Please draw the link from the left knee servo to the shin of a 1.4 kg walking robot. The knee folds the shin back from 0 to 130°.

Positions are from the knee shaft, square to the shin's seat, and from the plane 20 mm in from the outer face of the servo's case.

- Inner side: the servo's horn, face at 23.5 mm, hub 8 mm across and 1.5 mm long, screw holes every 45° on a 14 mm circle. The horn is fitted first.
- Outer side: a fixed 5.7 mm bush on the shaft line, put in last and free from 23 to 25.5 mm.
- A 2.9 mm gauge pin passes through the outer side, 9.5 mm from the shaft toward the centre of the shin's seat.
- Shin: a flat seat 24 mm below the shaft, its centre 8 mm ahead. It has an 8 mm hub, 1.5 mm high, and four pilot holes for 2 mm screws, 12 mm apart fore and aft and 28 mm across.

The servo stalls at 0.73 N m; falls add knocks. 1,000 a year.

The shin's seat lies 8 mm ahead of the shaft, so both legs of this U slant forward. Its 20 mm wide legs end only 2 mm behind the shaft line at the web; centred, they would stand 10 mm behind it, and the web between them would leave the folding thigh less room. The slant makes the piece left-handed.

I cut it by laser from 1.5 mm 5052 aluminium and fold it twice, which suits 1,000 a year.

The inner leg is a fork with an 8.2 mm slot. It slides over the fitted horn and takes three screws, each loaded by 0.73 / (3 x 0.007) = 35 N at stall. The outer leg carries no torque, so it tapers to a round end about a 6 mm bush hole. The 3 mm gauge hole lies on the line from the shaft to the web's centre.

In the web, an 8.2 mm hole centres the shin on its hub. Four screws on the wide 12 x 28 mm pattern hold it against tilting. The web also keeps the eight holes of the 14 mm circle.

The part in CadQuery (millimetres):

```python
"""Left knee bracket. The knee shaft is the Z axis, with the horn at +z; +x points up, away from the shin, and +y backward."""

import math
import cadquery as cq

M2_CLEAR = 2.2
HORN_CIRCLE = 14
HUB_CLEAR = 8.2
PIVOT_D = 6
SHEET = 1.5
BEND_R = 1.5
BEND = SHEET + BEND_R
SPAN_IN = 47
INNER = SPAN_IN / 2
OUTER = INNER + SHEET
BRACKET_W, WEB_W, WEB_L = 20, 22, 20
KNEE_REACH = 24
KNEE_OFFSET = 8
PRONG, IDLER_R, PIN_D = 3, 6.5, 1.6
GAUGE_D, GAUGE_AT = 3, 9.5
CORNER_PINS_AT, CORNER_PINS_W = 7, 14  # kept two thicknesses off the bend
SHIN_SCREWS = (12, 28)


def both_sides(half):
    """Corners on the +x side, followed by their mirror images."""
    return half + [(-x, y) for x, y in half[::-1]]


def horn_holes(*angles):
    return [(HORN_CIRCLE / 2 * math.cos(math.radians(a)), HORN_CIRCLE / 2 * math.sin(math.radians(a))) for a in angles]


FORK_SCREWS, DIAGONAL_SCREWS = horn_holes(90, 180, 270), horn_holes(45, 135, 225, 315)
LONG_SCREWS = horn_holes(90, 270)
CROSS_SCREWS = horn_holes(0, 180)


def grid(size):
    return [(x * size[0] / 2, y * size[1] / 2) for x in (-1, 1) for y in (-1, 1)]


def idler_leg(root, offset, half):
    """The leg that tapers from the web to a round end about the pivot, with the gauge hole."""
    feet = [(root, offset + side * half) for side in (-1, 1)]
    touch = []
    for (x, y), side in zip(feet, (-1, 1)):
        angle = math.atan2(y, x) - side * math.acos(IDLER_R / math.hypot(x, y))
        touch.append((IDLER_R * math.cos(angle), IDLER_R * math.sin(angle)))
    gauge = math.atan2(offset, root - BEND)
    return (
        cq.Workplane("XY", origin=(0, 0, -OUTER))
        .moveTo(*touch[0])
        .threePointArc((IDLER_R, 0), touch[1])
        .lineTo(*feet[1])
        .lineTo(*feet[0])
        .close()
        .extrude(SHEET)
        .pushPoints([(0, 0)])
        .circle(PIVOT_D / 2)
        .cutBlind(SHEET)
        .pushPoints([(GAUGE_AT * math.cos(gauge), GAUGE_AT * math.sin(gauge))])
        .circle(GAUGE_D / 2)
        .cutBlind(SHEET)
    )


reach = KNEE_REACH
offset = -KNEE_OFFSET
clear = CROSS_SCREWS + DIAGONAL_SCREWS + grid(SHIN_SCREWS)

root, half, web_half = BEND - reach, BRACKET_W / 2, OUTER - BEND
notch, step = HUB_CLEAR / 2, (WEB_W - BRACKET_W) / 2

web = (
    cq.Workplane("YZ", origin=(-reach, offset, 0))
    .polyline(both_sides([
        (half, -web_half),
        (half, -WEB_L / 2 - 2 * step),
        (WEB_W / 2, -WEB_L / 2),
        (WEB_W / 2, WEB_L / 2),
        (half, WEB_L / 2 + 2 * step),
        (half, web_half),
    ]))
    .close()
    .extrude(SHEET)
    .edges("|X")
    .filter(lambda e: abs(e.Center().z) < web_half - 1)
    .fillet(1)
    .pushPoints([(0, 0)])
    .circle(notch)
    .cutBlind(SHEET)
    .pushPoints(LONG_SCREWS + clear)
    .circle(M2_CLEAR / 2)
    .cutBlind(SHEET)
)

diagonal = math.sqrt(0.5)
bend = (
    cq.Workplane("XZ", origin=(root, offset + half, web_half))
    .moveTo(-BEND, 0)
    .threePointArc((-BEND * diagonal, BEND * diagonal), (0, BEND))
    .lineTo(0, BEND_R)
    .threePointArc((-BEND_R * diagonal, BEND_R * diagonal), (-BEND_R, 0))
    .close()
    .extrude(BRACKET_W)
)

fork = (
    cq.Workplane("XY", origin=(0, 0, INNER))
    .polyline([
        (root, offset - half),
        (PRONG, -half),
        (PRONG, half),
        (-HORN_CIRCLE / 2, half),
        (root, offset + half),
    ])
    .close()
    .extrude(SHEET)
    .edges(cq.selectors.NearestToPointSelector((-HORN_CIRCLE / 2, half, INNER + SHEET / 2)))
    .fillet(4)
    .pushPoints([(notch, 0)])
    .slot2D(4 * notch, 2 * notch)
    .cutBlind(SHEET)
    .edges("|Z")
    .filter(lambda e: abs(e.Center().x - PRONG) < 0.01)
    .fillet(2)
    .pushPoints(FORK_SCREWS)
    .circle(M2_CLEAR / 2)
    .cutBlind(SHEET)
    .pushPoints(horn_holes(135, 225) + [(CORNER_PINS_AT - reach, offset * 0.8 + side * CORNER_PINS_W / 2) for side in (-1, 1)])
    .circle(PIN_D / 2)
    .cutBlind(SHEET)
)

result = (
    web
    .union(bend)
    .union(bend.mirror("XY"))
    .union(fork)
    .union(idler_leg(root, offset, half))
)
```
